Datum: pivot axis at the origin, tips towards +y, scissors shut, shear plane z = 0. Sizes in mm.
- Job: the blade of a pair of tailor's scissors that the thumb drives. It lies on the +z side and cuts with its +x edge.
- Edge: at least 90 long, tip no more than 130 from the pivot. Near the tip it must end at least 0.5 past x = 0. The other blade shears against it from the -z side, and the two edges must press together with about 4 N where they cross.
- Pivot bolt: 4.9 across, with two flats 4.0 apart facing ±y. It must turn with this blade.
- A spring and a nut 12.5 across bear on the outer face round the bolt.
- The thumb presses with 150 N towards -x at (28, -75), through a moulded handle that grips this part. The handle's stop takes the closing force at (20.7, -71).
- Keep out of the lined thumb loop, whose edge runs through (45, -55), (35, -51), (29, -55), (25.5, -67) and (27, -81) on the handle's faces, z = ±5.5, and lies 1.1 further in at this part's height.
- The other handle's edge passes (-2, -26), (6, -36) and (20.7, -71).
- Steam and damp hands; no rust.
- 100,000 a year.

The thumb sits far to one side of the blade's line, so the shank is cranked about 40 degrees and stays 13 to 14 mm wide.

420 stainless takes a hard edge and resists damp. The blade is blanked from 2.5 mm strip, bowed towards its partner over y = 15 to 105 (0.9 mm at the tip), hardened and ground to 2.3 mm; it is drawn sprung flat. The edge is blanked 0.5 mm full, so that grinding removes the torn zone. A 13-degree bevel thins the blade, and a second one, 35 degrees from square, makes the edge. Both run out more than 10 mm from the pivot, which leaves the nut a flat seat.

The pivot hole is 5 mm with flats 4.1 mm apart. Its round sides face ±x and take the cutting force.

The tang forks round the loop. Its long prong passes between stop and thumb. If it alone took 150 N, 14 mm beyond where it is 5 mm wide, it would see 2,100 / 9.6 = 220 MPa. Plastic fills the 3 mm hole and locks the handle on.

The part in CadQuery (millimetres):

```python
"""Thumb blade."""

import math
import cadquery as cq

BLADE_T = 2.3  # ground from 2.5 strip
EDGE = [(8.1, -12, 30), (5.8, 60, 2000), (0.9, 121.5, 1.1)]  # heel, belly and tip of the blank
BACK = [(-3.7, 106, 80), (-7.5, 58, 900)]
THUMB_POINT = [(*EDGE[2][:2], 0.9), (-4.3, 100, 110)]  # the thumb blade ends in a slimmer point than the finger blade
EDGE_STOCK = 0.5  # ground off the blanked edge, well past its torn zone
EDGE_ANGLE, EDGE_START = 55, 13  # cutting bevel, 35 degrees from square
BEVEL_ANGLE, BEVEL_START, BEVEL_LAND = 13, 20, 1  # wide bevel, and the thickness that it leaves at the edge
RUN_OUT_R = 5  # where the wheel leaves the edge
THUMB_SHANK = [(-8.6, -16, 14), (2.8, -30.8, 60), (20, -48.5, 6)]
THUMB_TANG = [(22, -72, 6), (24.2, -78.8, 1.2), (26.7, -78.2, 1.2), (25.3, -71.5, 20), (25.8, -60.5, 30), (31, -48.3, 6.5),
              (43.3, -53.8, 1.5), (44.9, -50.7, 1.5), (34.5, -45.2, 5)]  # a fork round the loop, which backs the stop and the thumb
THUMB_CRANK = (8.2, -15.2, 8)
THUMB_KEY = (28, -47.5)  # the hole that the handle's plastic fills
KEY_D = 3
HOLE_D, FLATS = 5, 4.1  # both blades' sized holes; the thumb blade's has flats, and its round sides take the cutting force


def blade_outline():
    """The blank's outline, each corner (x, y, r) rounded to its own radius."""
    corners = [THUMB_CRANK, EDGE[1], *THUMB_POINT, BACK[1], *THUMB_SHANK, *THUMB_TANG]
    points = [cq.Vector(x, y) for x, y, _ in corners]
    outline = cq.Workplane("XY")
    for i, (_, _, r) in enumerate(corners):
        corner = points[i]
        back = (points[i - 1] - corner).normalized()
        ahead = (points[(i + 1) % len(points)] - corner).normalized()
        inward = (back + ahead).normalized()
        half = back.getAngle(ahead) / 2
        setback = r / math.tan(half)
        start, end = corner + back * setback, corner + ahead * setback
        middle = corner + inward * (r / math.sin(half) - r)
        outline = outline.lineTo(start.x, start.y) if i else outline.moveTo(start.x, start.y)
        outline = outline.threePointArc((middle.x, middle.y), (end.x, end.y))
    return outline.close()


def wheel_path(start):
    """The grinding wheel's way along the thumb blade's edge: in on a curve at start, out past the tip.

    Returns the plane across its beginning, and the path.
    """
    heel, belly, tip = (cq.Vector(x - EDGE_STOCK, y) for x, y, _ in EDGE)
    along = (belly - heel).normalized()
    begin = heel + along * (start - heel.y)
    across = cq.Vector(along.y, -along.x)
    centre = begin + across * RUN_OUT_R
    entry = centre - along * RUN_OUT_R
    middle = centre - (across + along).normalized() * RUN_OUT_R
    path = (
        cq.Workplane("XY")
        .moveTo(entry.x, entry.y)
        .threePointArc((middle.x, middle.y), (begin.x, begin.y))
        .bezier([(belly.x, belly.y), (tip.x, tip.y)], includeCurrent=True)
        .wire()
    )
    return cq.Plane(origin=entry, xDir=along * -1, normal=across * -1), path


def bevel(start, angle, land):
    """What the wheel takes off the thumb blade."""
    plane, path = wheel_path(start)
    slope = math.tan(math.radians(angle))
    top, outside = BLADE_T + 0.2, -2 * EDGE_STOCK
    return (
        cq.Workplane(plane)
        .polyline([(outside, land + outside * slope), ((top - land) / slope, top), (outside, top)])
        .close()
        .sweep(path, transition="transformed")
    )


def pivot_hole():
    return (
        cq.Workplane("XY")
        .circle(HOLE_D / 2)
        .extrude(BLADE_T)
        .intersect(cq.Workplane("XY").box(2 * HOLE_D, FLATS, 2 * BLADE_T))
    )


bevels = [bevel(EDGE_START, EDGE_ANGLE, 0), bevel(BEVEL_START, BEVEL_ANGLE, BEVEL_LAND)]
steel = (
    blade_outline()
    .moveTo(*THUMB_KEY)
    .circle(KEY_D / 2)
    .extrude(BLADE_T)
    .cut(pivot_hole())
)
for cut in bevels:
    steel = steel.cut(cut)

result = steel
```
